A drive motor stands inside a hollow machine leg, behind an opening 700 mm wide and 560 mm high with 30 mm corner radii. The opening's centre is about 880 mm above the floor, in a flat wall 10 mm thick, whose top leans outward by 15°. A removable lid must close it, let the motor's heat out, and carry an emergency stop box at a handy height. The box is 68 mm square, has fixing holes 80 mm apart and takes its cable from behind. One person must be able to lift the lid off. Chips fly in the hall; eight lids are needed a year.

A flat sheet is enough, as nothing loads it but a hand on the stop button. I take 3 mm S235, laser-cut to 770 × 630 mm, which weighs about 11 kg. It laps the opening by 35 mm all round, and eight M6 screws sit in the middle of that lap. With plain holes alone, nothing holds the lid on the overhanging wall once the last screw is out, and its 11 kg drop towards whoever undoes it. So the two upper corner holes are keyholes, each with a 12 mm hole 12 mm below it and a 6.6 mm slot between them. The other six screws come out first; the lid then hangs on these two, slackened by a turn, until it is lifted 12 mm and drawn off over their 10.5 mm heads.

Fifteen slots, 160 × 8 mm in three columns of five, give about 190 cm² for the warm air. They are narrow, so large chips stay out, though fine ones can pass.

The stop box sits 190 mm above the lid's centre, about 1.06 m above the floor, clear of the slots. Its two screws are tapped into the sheet, and a 26 mm hole behind it passes the cable. The outline and the air slots are chamfered 0.5 mm on both faces, because people handle the lid by its edges.

The part in CadQuery (millimetres):

```python
"""Leg hatch. The origin is the lid's centre, on the wall's outer face; y points up the wall and z outward."""

import cadquery as cq

CLEAR = {3: 3.4, 4: 4.5, 5: 5.5, 6: 6.6, 8: 9, 10: 11, 12: 13.5, 20: 22, 24: 26}  # ISO 273
EDGE_BREAK = 0.5  # at 45 degrees, along the lid's outline and slots
HATCH_W, HATCH_H, HATCH_LAP, HATCH_T = 700, 560, 35, 3
KEYHOLE_D, KEYHOLE_DROP = 12, 12  # passes an M6 button head of 10.5, once the lid is lifted by the drop
MODULE_EAR = 12
STATION_BOX, STATION_HATCH = (68, 68, 52), (0, 190)  # the stop box, and its place on the lid


def row(pitch, count):
    return [pitch * (k - (count - 1) / 2) for k in range(count)]


def grid(dx, dy, nx=2, ny=2, at=(0, 0)):
    return [(at[0] + x, at[1] + y) for x in row(dx, nx) for y in row(dy, ny)]


def module_holes(size, at):
    return grid(0, size[1] + MODULE_EAR, 1, 2, at)


HATCH_SCREWS = [p for p in grid((HATCH_W + HATCH_LAP) / 2, (HATCH_H + HATCH_LAP) / 2, 3, 3) if p != (0, 0)]
HANGERS = [(x, y) for x, y in HATCH_SCREWS if x != 0 and y > 0]  # the upper corner screws, on which the lid hangs

# lid with its slots, both edges broken
hatch = (
    cq.Workplane("XY")
    .box(HATCH_W + 2 * HATCH_LAP, HATCH_H + 2 * HATCH_LAP, HATCH_T, centered=(True, True, False))
    .edges("|Z")
    .fillet(15)
    .faces(">Z")
    .workplane(origin=(0, 0, 0))
    .rarray(200, 30, 3, 5)
    .slot2D(160, 8)
    .cutThruAll()
    .faces("|Z")
    .edges()
    .chamfer(EDGE_BREAK)
)

# round holes, left sharp
hatch = (
    hatch.faces(">Z")
    .workplane(origin=(0, 0, 0))
    .pushPoints([p for p in HATCH_SCREWS if p not in HANGERS])
    .hole(CLEAR[6])
    .pushPoints(module_holes(STATION_BOX, STATION_HATCH))
    .hole(5)
    .pushPoints([STATION_HATCH])
    .hole(CLEAR[24])
)

# keyholes, cut after the chamfer so that the screws' heads keep their whole seat
hatch = (
    hatch.faces(">Z")
    .workplane(origin=(0, 0, 0))
    .pushPoints([(x, y - KEYHOLE_DROP / 2) for x, y in HANGERS])
    .slot2D(KEYHOLE_DROP + CLEAR[6], CLEAR[6], 90)
    .cutThruAll()
    .pushPoints([(x, y - KEYHOLE_DROP) for x, y in HANGERS])
    .hole(KEYHOLE_D)
)

result = hatch
```
